In a robot's wrist, the tool motor's shaft is too short to reach the wave generator of its strain-wave reducer. This part bridges the distance.

Datum: the end face of the motor's shaft; plus is toward the reducer.
- Motor shaft: 14 mm across, free from −27 to 0, with a 5 mm key that stands 2 mm out from −23 to −2. Its end has an M5 thread.
- Wave generator: bore 14 mm, with a keyway for a 5 mm key, from +13 to +34.
- The housing round the motor's shaft is bored 50 mm.
- Peak torque 3.8 N m, reversing.
- The wave generator must be held firmly lengthwise, yet come off for service from the reducer's side, where a tool can reach.
- It runs in grease. 300 a year.

One piece does both ends: a sleeve over the motor's shaft and a spigot for the wave generator. The sleeve is 26 mm across and covers 26 mm of the motor's shaft, which leaves 1 mm to the motor. A 5 mm slot, open at the motor's end, goes right through its wall for the motor's key.

At +13 the sleeve's end forms a shoulder. The spigot beyond is 13.98 mm across and stops at 33.5, half a millimetre inside the wave generator. A washer under a long M5 screw therefore presses on the wave generator, not on the spigot, and the same screw pulls everything onto the motor's shaft. It passes through a 5.5 mm bore.

A 5 × 14 mm key carries the torque: 3.8/0.007 = 540 N. Its seat leaves only 1.25 mm over the screw's bore. That is the thin spot, but torsion on the plain spigot is just 7 MPa. C45, turned and bored from bar, is enough.

CAD program (FreeCAD, mm):

```python
"""J6 input shaft."""

import FreeCAD as App
import Part
from FreeCAD import Vector

FIT = 0.04  # play of a spigot in its H7 seat
LEAD = 0.6  # lead-in chamfer
CLEARANCE = {3: 3.4, 4: 4.5, 5: 5.5, 6: 6.6, 8: 9, 10: 11, 12: 13.5, 16: 18}


def spun(*points):
    """A half section (radius, z), turned about z."""
    corners = [Vector(r, 0, z) for r, z in points]
    face = Part.Face(Part.makePolygon(corners + corners[:1]))
    return face.revolve(Vector(0, 0, 0), Vector(0, 0, 1), 360)


def oval(x, z0, z1, r):
    """Half circles about z0 and z1, joined by straight sides."""
    a, b = Vector(x, -r, z0), Vector(x, -r, z1)
    c, d = Vector(x, r, z1), Vector(x, r, z0)
    return Part.Face(Part.Wire([
        Part.LineSegment(a, b).toShape(),
        Part.Arc(b, Vector(x, 0, z1 + r), c).toShape(),
        Part.LineSegment(c, d).toShape(),
        Part.Arc(d, Vector(x, 0, z0 - r), a).toShape(),
    ]))


def rounded_pocket(surface, z0, z1, wide, depth):
    """A round-ended slot from z0 to z1, sunk along -x from x = surface and open outwards."""
    r = wide / 2
    return oval(surface - depth, z0 + r, z1 - r, r).extrude(Vector(depth + 1, 0, 0))


J6_MOTOR_Z = -50
J6_CASE_Z = -108
# AC servo motor, 60 frame
SMALL_SPIGOT_HIGH = 3
SMALL_SHAFT, SMALL_SHAFT_LENGTH = 14, 30
SMALL_KEY, SMALL_END = 5, 5
KEY_HIGH = {4: 1.5, 5: 2, 6: 2.5}  # DIN 6885: how far a key stands out of its shaft
# strain wave reducer, size 25
J6_PILOT_LENGTH = 14
J6_INPUT_END = 6  # how far the input reaches past its seat
WAVE_BORE, WAVE_KEY, WAVE_GAP = 14, (5, 14), 0.5  # an end washer draws each wave generator against a shoulder; the shaft stops short of it
J6_SEAT_Z = J6_MOTOR_Z - SMALL_SHAFT_LENGTH - J6_CASE_Z
J6_SHOULDER, J6_SHAFT_END = J6_SEAT_Z - J6_PILOT_LENGTH - 1, J6_SEAT_Z + J6_INPUT_END - WAVE_GAP
J6_SLEEVE_D, J6_SLEEVE = 26, SMALL_SHAFT_LENGTH - SMALL_SPIGOT_HIGH - 1

sleeve_r = J6_SLEEVE_D / 2
shaft_r = (WAVE_BORE - FIT / 2) / 2
bore_r = SMALL_SHAFT / 2
screw_r = CLEARANCE[SMALL_END] / 2

piece = spun(
    # outside, bottom up
    (sleeve_r - LEAD, -J6_SLEEVE),
    (sleeve_r, -J6_SLEEVE + LEAD),
    (sleeve_r, J6_SHOULDER - LEAD),
    (sleeve_r - LEAD, J6_SHOULDER),
    (shaft_r, J6_SHOULDER),
    (shaft_r, J6_SHAFT_END - LEAD),
    (shaft_r - LEAD, J6_SHAFT_END),
    # bore, top down
    (screw_r, J6_SHAFT_END),
    (screw_r, 0),
    (bore_r, 0),
    (bore_r, -J6_SLEEVE + LEAD),
    (bore_r + LEAD, -J6_SLEEVE),
)

# keyseat
wide, long = WAVE_KEY
key_z = round((J6_SHOULDER + J6_SHAFT_END) / 2)
J6_KEYSEAT = rounded_pocket(WAVE_BORE / 2, key_z - long / 2, key_z + long / 2, wide, wide - KEY_HIGH[wide])

# slot for the motor's key
J6_KEY_SLOT = rounded_pocket(sleeve_r, -J6_SLEEVE - SMALL_KEY, -1, SMALL_KEY, (J6_SLEEVE_D - SMALL_SHAFT) / 2 + 1)

result = piece.cut(J6_KEYSEAT).cut(J6_KEY_SLOT)
Part.show(result)
```
